The pool robot is too buoyant to keep its wheels on the floor. It needs two weights low in the tray, each worth at least 3 N under water; that makes 60,000 a year.

Take the centre of the screw boss as the datum, with x toward the robot's end and y across. The boss is 7.5 mm in diameter and takes a 3.5 mm screw with a 10 mm washer. A locating peg of 4.6 mm stands at x = 7, y = 67. The heights of both will be made to suit your part. It rests on four ribs at y = ±45 and ±90, which run from x = -49 to +14.

Keep clear of the brush channel at x = -64, the intake flap at x = +20, and the floor ribs at y = ±104. A walled drain also fills the middle, up to x = -23 and y = ±21.

It lies in chlorinated or salt water, beside dirt that owners rinse out by hand.

Weight under water counts, so density decides. Stainless steel keeps 6.9 of its 7.9 g/cm³; aluminium keeps 1.7 and would be four times as thick. I use 304 sheet, blanked and pierced in one stroke, tumbled, then powder coated, because bare 304 can pit in chlorinated water.

The outline uses most of the free floor: 71 x 202 mm, with a notch 31 mm deep and 44 mm wide that clears the drain's wall by 1 mm. That leaves about 129 cm². For 3 N it would need 3.4 mm, so I take 4 mm. The plate then weighs 0.41 kg, or 3.5 N in water.

The 8 mm hole passes over the boss, and the washer holds the plate down. A 5 mm hole on the peg stops it turning, with room left for the coat. Outer corners have a 6 mm radius, for the coat and for the owner's hands; the notch's inner corners have 4 mm.

The model, in build123d:

```python
"""Ballast plate. Keeps the robot wheels down under water."""

from build123d import *

SUB = Mode.SUBTRACT
BALLAST_X = (19, 90)
BALLAST_W = 202
BALLAST_T = 4
BALLAST_SCREW_X = 72
BALLAST_PEG, BALLAST_PEG_D = (79, 67), 5
BIG = (3.5, 2.8, 3.9, 7.4)


def ballast_outline():
    """Origin on the screw; the notch clears the drain."""
    x0, x1, y, notch = BALLAST_X[0] - BALLAST_SCREW_X, BALLAST_X[1] - BALLAST_SCREW_X, BALLAST_W / 2, 22
    return [(x0, -y, 6), (x1, -y, 6), (x1, y, 6), (x0, y, 6), (x0, notch, 6), (x0 + 31, notch, 4), (x0 + 31, -notch, 4), (x0, -notch, 6)]


BALLAST_HOLES = [(0, 0, BIG[3] + 0.6), (BALLAST_PEG[0] - BALLAST_SCREW_X, BALLAST_PEG[1], BALLAST_PEG_D)]

corners = ballast_outline()
with BuildPart() as plate:
    with BuildSketch() as sketch:
        Polygon(*[c[:2] for c in corners], align=None)
        for x, y, r in corners:
            fillet(sketch.vertices().sort_by_distance((x, y))[0], r)
        for x, y, d in BALLAST_HOLES:
            with Locations((x, y)):
                Circle(d / 2, mode=SUB)
    extrude(amount=BALLAST_T)

result = plate.part
```
